A folding yacht table hinges on this bracket, and a drinks rack stands in it. The datum is the centre of a flat pad on the pedestal, 104 wide and 64 high with round ends. The pad has an open 42 mm bearing bore in its middle, which you should cover; beside that it may be tapped 28 deep.

The table's removable hinge pin, 7.938 in diameter, runs across 25 forward and 18 up. You may hold it only between 63 and 103 each side of centre; the table's knuckles fill the rest. The table's end is 11 forward of the pin and swings from 10° above level to hanging. An M6 × 14 ball plunger must click into the pin's groove 75 left of centre, seen from ahead.

Two 7.938 mm rods for the rack stand 92 each side, 16 forward, with their feet 22 up. They lift out, and their seats must drain. The loaded table pulls the pin 730 N forward and 480 N up. Salt water; 200 a year.

Pin holes, rod sockets and screw holes must line up, so I mill the bracket in one piece from 6061-T6 bar and powder coat it against the salt. The rod sockets and tapped holes are plugged for this: a coat 0.08 thick would narrow the 8.1 mm sockets to 7.94, and the 7.938 mm rods would jam. Left bare, sockets and threads get insulating grease at assembly and again each season, or salt would seize the steel in them.

A plate 8.5 thick covers the pad and its bearing bore. Two countersunk M8 screws, 38 each side, hold it. From the plate a bar 21.5 high reaches out to two lugs, each 40 wide. Half the forward pull, 365 N, acts 31 beyond the pad: 11.3 Nm over 259 mm³ is 44 MPa, well under the alloy's yield.

The lugs end 7 in front of the pin's axis and 7 below it, with a rounded lower nose, so the table's end keeps 4 of clearance when level. The 8.3 mm pin holes are countersunk outside to lead the pin in. The plunger's M6 hole comes in from the back.

The lugs rise to 40 to give the rods sockets 18 deep, each with a 3 mm drain and an M5 hole for a thumb screw.

The model, in FreeCAD:

```python
"""Upper bracket. The origin is the centre of the pad: the back face is y = 0, forward is -y and up is +z."""

import math

import FreeCAD as App
import Part
from FreeCAD import Vector

DECK_Z = 56
PAD_Y = -100
PAD_W = 104
BOSS_D = 64
AXLE_Z = DECK_Z + 715
TOP_Z = DECK_Z + 740
PIVOT_Y, PIVOT_Z = -125, TOP_Z - 7
BAR_T, BAR_TOP, LUG_IN, LUG_OUT, LUG_TOP, LUG_NOSE, NOSE_R = 8.5, TOP_Z + 7.5, 63, 103, TOP_Z + 15, 7, 6
BRACKET_SCREW_X, RACK_SOCKET, DRAIN_D, RACK_SCREW_Z = 38, 18, 3, TOP_Z + 7
RELEASE_HOLE = 8.3
RELEASE_SINK = 10
DETENT_X = -75
LUG_LOW, LUG_L = PIVOT_Z - LUG_NOSE - AXLE_Z, PAD_Y - PIVOT_Y + LUG_NOSE
UPRIGHT_X = 92
UPRIGHT_Y = -116
ROD_HOLE = 8.1


def corners_at(body, x, z):
    """The corner edge of a plate at (x, z) and its mirror image."""
    return [
        e for e in body.Edges
        if abs(abs(e.CenterOfMass.x) - x) + abs(e.CenterOfMass.z - z) < 0.01
    ]


def lugs():
    height = LUG_TOP - AXLE_Z - LUG_LOW
    return [
        Part.makeBox(LUG_OUT - LUG_IN, LUG_L, height, Vector(x, -LUG_L, LUG_LOW))
        for x in (-LUG_OUT, LUG_IN)
    ]


def bracket_plate():
    top, bar_top = LUG_TOP - AXLE_Z, BAR_TOP - AXLE_Z
    outline = [
        (-LUG_OUT, LUG_LOW),
        (-PAD_W / 2, LUG_LOW),
        (-PAD_W / 2, -BOSS_D / 2),  # covers the front bearing
        (PAD_W / 2, -BOSS_D / 2),
        (PAD_W / 2, LUG_LOW),
        (LUG_OUT, LUG_LOW),
        (LUG_OUT, top),
        (LUG_IN, top),
        (LUG_IN, bar_top),
        (-LUG_IN, bar_top),
        (-LUG_IN, top),
        (-LUG_OUT, top),
    ]
    points = [Vector(x, 0, z) for x, z in outline]
    plate = Part.Face(Part.makePolygon(points + points[:1])).extrude(Vector(0, -BAR_T, 0))
    plate = plate.makeFillet(20, corners_at(plate, PAD_W / 2, -BOSS_D / 2))
    plate = plate.makeFillet(7, corners_at(plate, PAD_W / 2, LUG_LOW))
    return plate.makeFillet(7, corners_at(plate, LUG_IN, bar_top))


def countersunk(hole_d, sink_d, angle, depth, start, direction):
    """A countersunk hole as a solid, from its mouth at start along direction."""
    sink_h = sink_d / 2 / math.tan(math.radians(angle / 2))
    hole = Part.makeCylinder(hole_d / 2, depth, start, direction)
    return hole.fuse(Part.makeCone(sink_d / 2, 0, sink_h, start, direction))


part = bracket_plate().multiFuse(lugs()).removeSplitter()
nose_edges = [
    e for e in part.Edges
    if abs(e.CenterOfMass.y + LUG_L) < 0.01 and abs(e.CenterOfMass.z - LUG_LOW) < 0.01
]
part = part.makeFillet(NOSE_R, nose_edges)

part = part.cut(
    Part.makeCylinder(3, PAD_Y - PIVOT_Y, Vector(DETENT_X, 0, PIVOT_Z - AXLE_Z), Vector(0, -1, 0))
)

down = Vector(0, 0, -1)
for s in (-1, 1):
    inward = Vector(-s, 0, 0)
    part = part.cut(countersunk(
        RELEASE_HOLE, RELEASE_SINK, 90, LUG_OUT,
        Vector(s * LUG_OUT, PIVOT_Y - PAD_Y, PIVOT_Z - AXLE_Z), inward,
    ))
    socket = Vector(s * UPRIGHT_X, UPRIGHT_Y - PAD_Y, LUG_TOP - AXLE_Z)
    part = part.cut(Part.makeCylinder(ROD_HOLE / 2, RACK_SOCKET, socket, down))
    part = part.cut(countersunk(
        DRAIN_D, ROD_HOLE, 118, RACK_SOCKET, socket + down * RACK_SOCKET, down,
    ))
    part = part.cut(Part.makeCylinder(
        2.5, LUG_OUT - UPRIGHT_X,
        Vector(s * LUG_OUT, UPRIGHT_Y - PAD_Y, RACK_SCREW_Z - AXLE_Z), inward,
    ))
    part = part.cut(countersunk(
        9, 18, 90, BAR_T, Vector(s * BRACKET_SCREW_X, -BAR_T, 0), Vector(0, 1, 0),
    ))

result = part.removeSplitter()
Part.show(result)
```
